At the towing end of a 5 t cart, two of these tie the caster beam's pivot pad into the frame, one on each side, 230 mm off the centre line. Measured forward from the cart's mid-length, each reaches from a cross beam's wall at 940 mm to the end rail's inner face at 1,510 mm. Above it is the deck's underside, 442 mm over the floor. Below it lies the pad, 30 mm thick and 560 wide, with its top at 362 mm. Deck and pad are welded to the cross beam too, whose upper corner is rounded to a radius of 24 mm. The casters push the pad up with 47 kN, acting as far forward as 1,390 mm and shared by the pair. Stop bolts also strike the pad from below, 250 mm off the centre line. Yearly need: 120.

Between pad and deck there are 80 mm of height and 570 mm of length to bridge. A square box section of 80 x 80 x 8 in S235 fills that height, so it can be welded to both, and needs only two square saw cuts.

I size it as a cantilever from the cross beam, with no help from pad, deck or end rail. Each takes half of 47 kN x 450 mm, or 10.6 kN m, which gives about 220 MPa. S235 yields at 235, and the welded plates above and below bring the real stress down.

At the cross beam itself those plates are needed, because the beam's rounded corner leaves the stringer's top wall 6 to 24 mm short of it. There deck and pad take the pair's 21.2 kN m between them, 99 mm apart. That is 214 kN, or about 48 MPa in the 8 mm deck over the pad's width.

The section covers 190 to 270 mm from the centre line. The stop bolts at 250 mm therefore strike the pad under a stringer and not under bare plate.

CAD program (CadQuery, mm):

```python
"""Stringer.

x runs along the piece and z up. The origin is its own middle, 1,225 mm forward of the cart's mid-length and 402 mm over
the floor. MAIN_Y and MAIN_FRONT count forward as minus.
"""

import cadquery as cq

DECK_L = 3200
BAND, BAND_WALL, BAND_R, BAND_INSET = 80, 8, 10, 10
LEDGE_W = BAND + BAND_INSET
BAND_Y = DECK_L / 2 - LEDGE_W
MAIN_W = 150
MAIN_Y = -865
MAIN_FRONT = MAIN_Y - MAIN_W / 2


def hollow_section(length, w, h, wall, r):
    """A box section along x."""
    bore = cq.Workplane("XY").box(length, w - 2 * wall, h - 2 * wall).edges("|X").fillet(r - wall)
    return cq.Workplane("XY").box(length, w, h).edges("|X").fillet(r).cut(bore)


result = hollow_section(BAND_Y + MAIN_FRONT, BAND, BAND, BAND_WALL, BAND_R)
```
